A braked robot joint reads its output angle at the rear, and this piece carries the angle there, through the hollow motor shaft.

Take the output hub's rear face as zero, rearward positive. The hub has a central M2.5 thread, 6 mm deep. The motor shaft surrounds the axis from 12.1 to 59.5 mm with a Ø3.5 bore, and turns a hundred times faster than the hub, the other way. The magnet holder begins at 60.4 mm. It has a Ø2 bore 4.5 mm long, runs greased in the motor shaft's tail, and must follow the hub without slip.

Drag is about 1 N mm. The sensor resolves 14 bits. Grease is present throughout. Quantity: 80 a year.

The piece must be thin enough to miss a fast shaft and stiff enough not to blur a 14-bit reading. Ø3 leaves 0.25 mm all round in the Ø3.5 bore. A drag of 1 N mm twists 60 mm of Ø3 steel by 0.006°, well below one sensor step of 0.022°.

I use ground 303 stainless rod, which cuts cleanly and needs only its ends turned. The front has 4 mm of M2.5 thread and a Ø1.8 relief 1 mm long, so the Ø3 shoulder pulls up square on the hub. That shoulder sets the length and squares the front end; the magnet holder, running in the motor shaft's tail, centres the rear end. In one direction of travel the drag tends to unscrew the rod, so its thread is degreased and goes in with medium thread locker.

The rear shoulder lies at 60.4 mm, against the magnet holder. Beyond it a Ø2.02 pin, 3.5 mm long, presses into the Ø2 bore and turns the holder without a screw or key.

The model, in CadQuery:

```python
"""Long encoder rod. Screwed into the hub up to its shoulder, it carries the output's angle to the rear.
The hub's rear face, zero in the brief, lies at z = 13.5 here; z points rearward."""

import cadquery as cq

HUB_END = 13.5
ROD_D, ROD_THREAD, ROD_THREAD_L, ROD_RELIEF, ROD_PIN = 3, 2.5, 5, (1.8, 1), (2, 3.5)
HOLDER = 17
BRAKE_ADD = 18
SPLINE_Z = 38.9

tip, relief, top, pin = HUB_END - ROD_THREAD_L, HUB_END - ROD_RELIEF[1], SPLINE_Z + BRAKE_ADD + HOLDER, ROD_PIN[0] + 0.02

rod = (
    cq.Workplane("XY", origin=(0, 0, tip))
    .circle(ROD_THREAD / 2).extrude(relief - tip)
    .faces("<Z").edges().chamfer(0.3)
    .faces(">Z").workplane().circle(ROD_RELIEF[0] / 2).extrude(ROD_RELIEF[1])
    .faces(">Z").workplane().circle(ROD_D / 2).extrude(top - HUB_END)
    .faces(">Z").workplane().circle(pin / 2).extrude(ROD_PIN[1])
    .faces(">Z").edges().chamfer(0.3)
)

result = rod
```
